At each end of an exoskeleton's shoulder beam we need the fixed half of an upright hinge, from which the whole arm hangs.

Datum: the hinge axis, with the beam's centre line level through it. The beam is an aluminium tube, 25.4 mm outside and reamed to 22.2; it ends 19 mm inboard of the axis and is free inside.

The moving half is a fork, 17 mm wide, with 26.2 mm between its ears and a 1 mm bush flange on each. It turns on a hardened 8 mm pin that must be fixed in your part. Its floor lies 9.5 mm from the axis, and the floor's edges should come to rest on your part at 20° ahead of the beam's line and at 100° behind it.

Loads: up to 150 N downward and up to 30 N·m, as bending or as twist along the beam. Used outdoors. 80 a year, left and right alike if possible.

Between the flanges there is 24.2 mm, so the tongue is 24 mm high and runs with 0.2 mm of play. Round the pin it has a radius of 8.5 mm, 1 mm clear of the fork's floor. The pin is pressed into a 7.98 mm bore. Two flats, tangent to that round, meet the floor's edges at both ends of travel, so no separate stop is needed.

A 22.1 mm plug, 40 mm long, goes into the tube. The bond alone would carry the twist at 30,000 / (π × 22.1 × 40 × 11) = 1 MPa. Two 4 mm cross pins back it up. They run fore and aft, on the neutral line when the load bends the beam downward. An 18 mm bore lightens the plug and leaves 2 mm of wall.

It is milled from 7075-T6 and anodised. But for the lead-in of the pin's bore, which is at one end only, it is the same above and below its middle plane, so it serves the other side turned over; there the pin is pressed in from below.

The model, in CadQuery:

```python
"""Beam end."""

import math
import cadquery as cq

RANGE = {"shoulder swing": (-20, 100)}
PRESS = 0.02

ARM_HINGE_PIN_D = 8  # pressed into a tongue, and borne by both ears of a fork
JOURNAL_TIP = 0.5
CORNER_R = 3
CHAIN_W = 17
EYE_H, EYE_PLAY, EYE_HEEL = 24, 1, 12.5  # the tongue of a shoulder hinge; at each end of its range the floor of the fork meets a flat on it
BEAM_HEAD_L, BEAM_PLUG_L, BEAM_PINS = 19, 40, (29, 49)  # along the beam from the swing axis
BEAM_PIN_D, BEAM_BORE_D = 4, 18
SLEEVE_D = 25.4
SLEEVE_WALL = 1.6
LEAD_IN, DRILL_POINT = 0.3, 118

BEAM_FLAT, BEAM_PLUG_D = EYE_H / 2, SLEEVE_D - 2 * SLEEVE_WALL - 0.1
BEAM_PLUG_END = -BEAM_HEAD_L - BEAM_PLUG_L
EYE_R = CHAIN_W / 2
CLEVIS_FLOOR = EYE_R + EYE_PLAY
EYE_TURN = math.degrees(math.acos(EYE_R / math.hypot(CLEVIS_FLOOR, EYE_R)) - math.atan2(EYE_R, CLEVIS_FLOOR))  # a fork turns so far past a flat before its floor meets it


def eye_flat(angle, way, length=EYE_HEEL):
    """Both ends of the flat on a tongue that stops a fork which turns this way, at this angle."""
    a = math.radians(angle - way * EYE_TURN)
    return [
        (EYE_R * math.cos(a) - way * along * math.sin(a), EYE_R * math.sin(a) + way * along * math.cos(a))
        for along in (0, length)
    ]


def beam_head():
    low, high = RANGE["shoulder swing"]
    front, rear = eye_flat(low, -1, EYE_R + 1), eye_flat(high, 1)
    nose = math.radians((low + high) / 2)
    return (
        cq.Workplane("XY")
        .moveTo(*front[0])
        .threePointArc((EYE_R * math.cos(nose), EYE_R * math.sin(nose)), rear[0])
        .lineTo(*rear[1])
        .lineTo(2 - BEAM_HEAD_L, BEAM_FLAT)
        .lineTo(-BEAM_HEAD_L, BEAM_FLAT)
        .lineTo(-BEAM_HEAD_L, -BEAM_FLAT)
        .lineTo(*front[1])
        .close()
        .extrude(BEAM_FLAT, both=True)
        .edges(cq.selectors.NearestToPointSelector((*rear[1], 0)))
        .fillet(1.5 * CORNER_R)
    )


def make_beam_end():
    """The tongue of the swing hinge. Its plug is bonded and pinned in the beam; turned over, it serves the other side."""
    plug = (
        cq.Workplane("YZ", origin=(BEAM_PLUG_END, 0, 0))
        .circle(BEAM_PLUG_D / 2)
        .extrude(BEAM_PLUG_L)
        .faces("<X")
        .edges()
        .chamfer(JOURNAL_TIP)
    )

    bore_r = BEAM_BORE_D / 2
    bore_floor = BEAM_PLUG_END + BEAM_PLUG_L - 3
    bore_point = bore_r / math.tan(math.radians(DRILL_POINT / 2))
    bore = (
        cq.Workplane("XY")
        .polyline([(BEAM_PLUG_END, 0), (BEAM_PLUG_END, bore_r), (bore_floor, bore_r), (bore_floor + bore_point, 0)])
        .close()
        .revolve(360, (0, 0, 0), (1, 0, 0))
    )

    pins = (
        cq.Workplane("XZ")
        .pushPoints([(-x, 0) for x in BEAM_PINS])
        .circle(BEAM_PIN_D / 2)
        .extrude(BEAM_FLAT, both=True)
    )

    # Reamed under size for a dowel pin.
    eye_d = ARM_HINGE_PIN_D - PRESS
    return (
        beam_head()
        .union(plug)
        .faces(">Z")
        .workplane(origin=(0, 0, 0))
        .pushPoints([(0, 0)])
        .cskHole(eye_d, eye_d + 2 * LEAD_IN, 90)
        .cut(bore)
        .cut(pins)
    )


result = make_beam_end()
```
